A motor closes each finger of a prosthetic hand through a thin tendon. This part ends the tendon in the fingertip, and lets its length be set once the finger is built.
- Tendon: 0.5 mm polyethylene braid, slippery and easily cut; pull up to 90 N.
- It comes in across the part, along the finger, and can be knotted on the far side.
- Fingertip: printed plastic, about 14 mm deep at this place. The part goes in from the finger's back through a slot 4.2 mm wide and must not turn or lift when it is tightened.
- Tightening is from the back, with a small hexagon key.
- Stock to use if wanted: M2 × 3 set screws, 1.5 mm steel balls.
- It must be possible to undo and reset it for a new tendon.
- 160 a year.

Plastic threads wouldn't stand repeated resetting, so the clamp is a metal plug: brass C360, turned, knurled, drilled and tapped from bar in one chucking. At 4 mm across it passes the slot, and the knurl grips when it is pressed into the plastic.

The tendon runs through a 1 mm cross hole, 2.8 mm above the base. An M2 set screw comes down on it from above. A flat drilled floor is hard to get at this size, so a 1.5 mm ball lies in the drill's cone and acts as the anvil; its top comes just under the tendon.

The length adds up from there. The hole is 5.6 mm deep to the start of its point, with 4.8 mm of thread. The 3 mm screw ends 0.95 mm below the top, and the whole is 7 mm long. Round the thread 1 mm of brass remains.

After cross-drilling the tap is run down once more to clear the burrs from the thread, and an abrasive cord is drawn through the cross hole, because a sharp edge would cut the braid. The part is then tumbled, which rounds the outer edges but doesn't reach those inside. The knot carries the pull, and the clamp only keeps the length while it is tied. The braid's friction on steel is about 0.1, so to hold 90 N between two faces the screw would have to press with 90 / (2 × 0.1) = 450 N. On the 1 mm² or so of braid over the ball that is 450 MPa, which would cut it ahead of the knot. So the screw is turned only until the braid no longer slides by hand, and a double knot is drawn up tight against the plug.

CAD program (build123d, mm):

```python
"""Tendon anchor. Knurled outside. Its set screw pinches the tendon on a ball in the bottom of the hole."""

from build123d import *

LEAD = 0.3  # lead-in chamfers
M2 = (2, 3.8, 2, 1.5)
ANCHOR_D = 4
ANCHOR_L = 7
ANCHOR_CROSS_D = 1
ANCHOR_CROSS_AT = 2.8
ANCHOR_DRILL_DEPTH = 5.6
ANCHOR_THREAD_L = 4.8
ON_END = (Align.CENTER, Align.CENTER, Align.MIN)
X = Vector(1, 0, 0)
Z = Vector(0, 0, 1)


def facing(point, way):
    """The place at a point whose z points a given way."""
    return Plane(point, z_dir=way).location


def peg(start, way, d, length, mode=Mode.ADD):
    with Locations(facing(start, way)):
        Cylinder(d / 2, length, align=ON_END, mode=mode)


def bore(start, way, d, depth):
    peg(start, way, d, depth, Mode.SUBTRACT)


def outline(corners, radius=0):
    """A flat face through corners (u, v) or (u, v, radius)."""
    with BuildSketch() as sketch:
        Polygon(*[c[:2] for c in corners], align=None)
        for c in corners:
            if r := c[2] if len(c) > 2 else radius:
                fillet(sketch.vertices().sort_by_distance((*c[:2], 0))[0], r)
    return sketch.sketch


def turned(corners, axis=Axis.X, mode=Mode.ADD):
    """A body of revolution from corners (x, radius) about X, or (radius, z) about Z."""
    revolve((Plane.XY if axis == Axis.X else Plane.XZ) * outline(corners), axis, mode=mode)


with BuildPart() as part:
    Cylinder(ANCHOR_D / 2, ANCHOR_L, align=ON_END)
    chamfer(part.edges().filter_by(GeomType.CIRCLE), LEAD)
    bore((0, 0, ANCHOR_L), -Z, M2[0], ANCHOR_THREAD_L)
    floor = ANCHOR_L - ANCHOR_DRILL_DEPTH
    turned([(0, floor - 0.5), (0.8, floor), (0.8, ANCHOR_L), (0, ANCHOR_L)], Axis.Z, Mode.SUBTRACT)  # tap drill
    bore((-ANCHOR_D, 0, ANCHOR_CROSS_AT), X, ANCHOR_CROSS_D, 2 * ANCHOR_D)

result = part.part
```
